Two a year of this arm hang from the back of a pendulum's head and guide a height-adjustable club holder. The datum is the upper of two M6 screws, 76.2 mm apart, which fix it in a seat 63.6 mm wide. The upper one also holds a steel trim weight against the arm's back, centred by a spigot 10.8 mm across and 3 mm long. A 12 mm sleeve on the holder runs through the arm 9.5 mm right of the centreline, seen from behind, from 274 to 405 mm below the datum, and stops at both ends. A carriage embraces the arm's edges and back, and a flat plate slides on its front face. A steel height scale, 12.7 x 203.2 x 3.04 mm, sits along the right edge of that front face, again seen from behind, from 163 mm down, under the sliding plate, on three M3 screws. The holder pushes fore and aft with up to 35 N, 380 mm down.

Straight edges matter most, because the carriage is guided by them, so the arm is milled from 12.7 mm 6061 plate, 63.5 mm wide and 450 mm long with a round top.

Thickness follows from bending. Below the lower screw the lever is 304 mm, and 35 N bends the solid section 35 × 304³ / (3 × 69,000 × 10,840) = 0.4 mm; the slots add a little. Half the thickness would give eight times as much.

The sleeve's slot is 12.1 mm wide and its ends are the height stops. A second slot lies at the same distance on the other side of the centreline.

The scale lies in a rebate 3.5 mm deep, so it stays 0.46 mm below the face and the sliding plate passes over it. The rebate is open at the edge and has three M3 threads. Both M6 holes have counterbores 11 mm across and 6.4 mm deep: the lower one sinks its screw's head, and the upper one takes the trim weight's spigot.

The model, in build123d:

```python
"""Rear arm."""

from build123d import *

CLEAR = {3: 3.4, 4: 4.5, 5: 5.5, 6: 6.6, 8: 8.5}
COUNTERBORE = {4: (7.5, 4.4), 5: (9.5, 5.4), 6: (11, 6.4)}  # across, deep
PLATE = 12.7
ARM_W = 63.5
ARM_L = 450
ARM_SCREWS = 76.2
ARM_HOLES = [(0, 0), (0, -ARM_SCREWS)]
DROP, LOWER, RAISE = 380, 25, 106  # the sleeve's usual place under the upper screw, and its travel down and up from there, for putters of 33 to 38 inches
SLOT_X, SLOT_W, SIGHT_SLOT_TOP = 9.5, 12.1, -246
SCALE_W = 12.7
SCALE_TOP = -163
SCALE_L, SCALE_HOLES = 203.2, [(0, -7.5), (0, -87.5), (0, -195)]
REBATE_DEPTH, REBATE_R = 3.5, 3.5  # sinks the scale under the sliding plate


def level(z):
    return Plane.XY.offset(z)


def bored_for(d):
    CounterBoreHole(CLEAR[d] / 2, COUNTERBORE[d][0] / 2, COUNTERBORE[d][1])


def straight_slot(a, b, width):
    with BuildSketch(mode=Mode.PRIVATE) as slot:
        SlotCenterPoint((Vector(a) + Vector(b)) / 2, b, width)
    return slot.sketch


def arm_outline():
    with BuildSketch(mode=Mode.PRIVATE) as outline:
        Circle(ARM_W / 2)
        Rectangle(ARM_W, ARM_L - ARM_W / 2, align=(Align.CENTER, Align.MAX))
    return outline.sketch


ARM_SLOTS = [((-SLOT_X, -DROP - LOWER), (-SLOT_X, RAISE - DROP)), ((SLOT_X, -DROP - LOWER), (SLOT_X, SIGHT_SLOT_TOP))]
SCALE_X = (ARM_W - SCALE_W) / 2


def make_front_arm():
    with BuildPart() as arm:
        extrude(arm_outline(), PLATE)
        for ends in ARM_SLOTS:
            extrude(straight_slot(*ends, SLOT_W), PLATE, dir=(0, 0, 1), mode=Mode.SUBTRACT)
        with Locations(level(PLATE)), Locations(*ARM_HOLES):
            bored_for(6)
    return arm.part


def rebate_outline():
    """For the height scale, open at the arm's edge."""
    with BuildSketch(mode=Mode.PRIVATE) as outline:
        with Locations((ARM_W / 2, SCALE_TOP - SCALE_L / 2)):
            RectangleRounded(2 * SCALE_W + 0.4, SCALE_L + 0.4, REBATE_R)
    return outline.sketch


front = make_front_arm()
with BuildPart() as arm:
    mirror(front, about=Plane.YZ)
    extrude(rebate_outline(), REBATE_DEPTH, mode=Mode.SUBTRACT)
    with Locations(*[(SCALE_X, SCALE_TOP + y) for _, y in SCALE_HOLES]):
        Hole(3 / 2)

result = arm.part
```
